Please design the part that hangs under a small drone's circuit board, holds the flight cell and ties the two cross-frames together. Datum: the board's underside is z = 0, y runs aft from the craft's middle.

The frames' pegs, 1.9 mm thick, reach down to z = −1.1 at x = ±11. The board's 1.8 mm screw holes are at x = ±14.2. Both sets lie at y = −17.1 and 23.9.

The cell is 17 × 38 × 5 mm, may swell by 0.6 mm, and lies from y = −15.5 to 22.5. It is changed by hand from the front. Behind it sit two foam pads, 3.2 × 5.4 mm and 1.5 mm thick when squeezed, pushing it forward with 2 N in all.

Parts under the board need 1.8 mm. Two motor sockets, 2 mm deep, start at x = ±8.9 and span y = −4.3 to 3.8. Servo sockets, 2.9 mm deep, start at x = ±10.4. The floor is at z = −13.4. In yaw the frames are pulled fore and aft with 0.3 N a side, in opposite senses. Five a year, indoors.

A sleeve holds the cell and makes a stiff tie between the frames. I print it in PA12 powder, lying on its floor, because the latch is part of that floor and should bend along the layers.

The room inside is 17.8 × 5.6 mm, which leaves the cell its play and its swelling. A 0.8 mm roof parts it from the board's components. Windows in the 1 mm walls save mass, and the middle pair clears the motor sockets.

The latch is a tongue 7 mm wide and 1.6 mm thick, freed by two slits. Its barb is 1.2 mm high, with a ramp that the cell rides over. A nose in front takes the fingertip: 2.5 N there, 24 mm from the root, gives 60 / 3.0 = 20 MPa.

The mouth flares by 1.1 mm over its first 2.2 mm, at the sides only. The same flare in the roof would lift its top to z = −0.7, and parts under the board would have 0.7 mm there and not the 1.8 mm they need. So the roof stays flat, with its top at z = −1.8. A fresh cell, slid in along the nose, passes 0.6 mm below the roof's edge, and its tail is under the roof before the ramp lifts it. A fully swollen one has no play there and must be started squarely. A notch in the roof lets a finger push the cell home, and an 11.2 mm slot between the rear stops lets one push it out. Four eyes, 1.5 mm thick, take the screws, with 2.2 mm holes for the pegs.

The model, in CadQuery:

```python
"""Keel. Sleeve for the cell; it ties the bulkheads together. z = 0 is the board's underside.
The cell slides in from the front, tail first, over the latch and against the pads. When the nose is bent away the pads
start it out, and a fingertip in the floor's slot pushes it on."""

import cadquery as cq

DEPTH = 67
TAB_Z = 10
TAB_THICK = 1
LEAD_IN = 0.3
SEAT_THICK = 4
BULKHEAD_Y = DEPTH / 2 - TAB_Z - TAB_THICK - SEAT_THICK / 2
BOARD_THICK = 0.6
POST_X, POST_AFT, BOARD_HOLE = 14.2, 3.4, 1.8
PEG_X = 11
PEG_LENGTH = 1.7
PEG_HOLE = 2.2
POST_Y = (-BULKHEAD_Y + POST_AFT, BULKHEAD_Y + POST_AFT)
CELL_WIDTH, CELL_LENGTH, CELL_THICK, CELL_FRONT, CELL_SWELL = 17, 38, 5, -15.5, 0.6
PAD_THICK = 2
PAD_SQUEEZE = 0.5
KEEL_FLOOR, KEEL_WALL, KEEL_ROOF, ROOF_GAP, KEEL_SIDE, KEEL_EYE, KEEL_PLAY, KEEL_POST = 1.6, 1, 0.8, 1.8, 1.6, 1.5, 0.4, 3.4
KEEL_WINDOWS = ((-14.6, -6.4), (-4.8, 4.3), (5.9, 21.4))  # from and to, in each wall
FLARE, FLARE_LENGTH, STOP_THICK = 1.1, 2.2, 1.2
THUMB_WIDTH, THUMB_FROM = 11.2, 9  # the slot through which the cell is pushed out
NOSE_WIDTH, NOSE_TIP = 4.4, -26
LATCH_LENGTH, LATCH_WIDTH, LATCH_SLIT, BARB_HEIGHT, BARB_TOP, BARB_RAMP = 14, 7, 0.8, 1.2, 0.7, 2.4  # the nose is the end of a latch
KEEL_DEEP = ROOF_GAP + KEEL_ROOF + CELL_SWELL + CELL_THICK
LATCH_ROOT = CELL_FRONT + LATCH_LENGTH
STOP_AT = CELL_FRONT + CELL_LENGTH + PAD_THICK - PAD_SQUEEZE


def block(x0, x1, y0, y1, z0, z1):
    return cq.Workplane("XY", origin=((x0 + x1) / 2, (y0 + y1) / 2, (z0 + z1) / 2)).box(abs(x1 - x0), abs(y1 - y0), abs(z1 - z0))


inner, floor, ceiling = CELL_WIDTH / 2 + KEEL_PLAY, -KEEL_DEEP - KEEL_FLOOR, -ROOF_GAP - KEEL_ROOF
outer, front, rear = inner + KEEL_WALL, POST_Y[0] - KEEL_POST / 2, STOP_AT + STOP_THICK

keel = block(-outer, outer, front, rear, floor, -ROOF_GAP)
for side in (1, -1):
    for y, foot in zip(POST_Y, (outer + FLARE, outer)):
        post = (
            cq.Workplane("XZ", origin=(0, y, 0))
            .polyline([(side * x, z) for x, z in ((inner, floor), (foot, floor), (PEG_X + 1.7, -KEEL_EYE), (PEG_X + 1.7, 0), (inner, 0))])
            .close()
            .extrude(KEEL_POST / 2, both=True)
        )
        eye = (
            cq.Workplane("XY", origin=(0, y, -KEEL_EYE))
            .pushPoints([(side * (POST_X + outer + 1) / 2, 0)])
            .slot2D(POST_X - outer - 1 + 4, 4)
            .pushPoints([(side * POST_X, 0)])
            .circle(BOARD_HOLE / 2)
            .extrude(KEEL_EYE)
        )
        keel = keel.union(post).union(eye)
    for start, end in KEEL_WINDOWS:
        keel = keel.cut(block(side * (inner - 0.3), side * outer, start, end, KEEL_SIDE - KEEL_DEEP, 0))

keel = (
    keel.copyWorkplane(cq.Workplane("XY"))
    .pushPoints([(side * PEG_X, y) for side in (1, -1) for y in POST_Y])
    .cskHole(PEG_HOLE, PEG_HOLE + 2 * LEAD_IN, 90, depth=PEG_LENGTH + 0.4 - BOARD_THICK)
)

# the cell's room, flared at the sides; the roof stays flat, clear of the board's parts
room = (
    cq.Workplane("XY", origin=(0, 0, -KEEL_DEEP))
    .polyline([
        (-inner - FLARE, front),
        (inner + FLARE, front),
        (inner, front + FLARE_LENGTH),
        (inner, STOP_AT),
        (-inner, STOP_AT),
        (-inner, front + FLARE_LENGTH),
    ])
    .close()
    .extrude(KEEL_DEEP + ceiling)
)
keel = keel.cut(room)

# a notch in the roof lets a fingertip push the cell home
notch = (
    cq.Workplane("XY", origin=(0, front, ceiling))
    .rect(THUMB_WIDTH - 2, 2 * (CELL_FRONT + 1 - front))
    .extrude(-ceiling)
    .edges("|Z")
    .fillet(3)
)
keel = keel.cut(notch)

# the fingertip's slot parts the two stops; two slits free the latch
thumb = (
    cq.Workplane("XY", origin=(0, rear, floor))
    .rect(THUMB_WIDTH, 2 * (rear - THUMB_FROM))
    .extrude(ceiling - floor)
    .edges("|Z")
    .fillet(4)
)
slits = (
    cq.Workplane("XY", origin=(0, front, floor))
    .pushPoints([(-(LATCH_WIDTH + LATCH_SLIT) / 2, 0), ((LATCH_WIDTH + LATCH_SLIT) / 2, 0)])
    .slot2D(2 * (LATCH_ROOT - front), LATCH_SLIT, 90)
    .extrude(ceiling - floor)
)
keel = keel.cut(thumb).cut(slits)

nose = (
    cq.Workplane("XY", origin=(0, (NOSE_TIP + CELL_FRONT) / 2, floor))
    .slot2D(CELL_FRONT - NOSE_TIP, NOSE_WIDTH, 90)
    .extrude(KEEL_FLOOR)
)
barb = (
    cq.Workplane("YZ", origin=(0, CELL_FRONT, -KEEL_DEEP))
    .polyline([(0, 0), (0, BARB_HEIGHT), (-BARB_TOP, BARB_HEIGHT), (-BARB_TOP - BARB_RAMP, 0)])
    .close()
    .extrude(LATCH_WIDTH / 2, both=True)
)
keel = keel.union(nose).union(barb)

result = keel
```
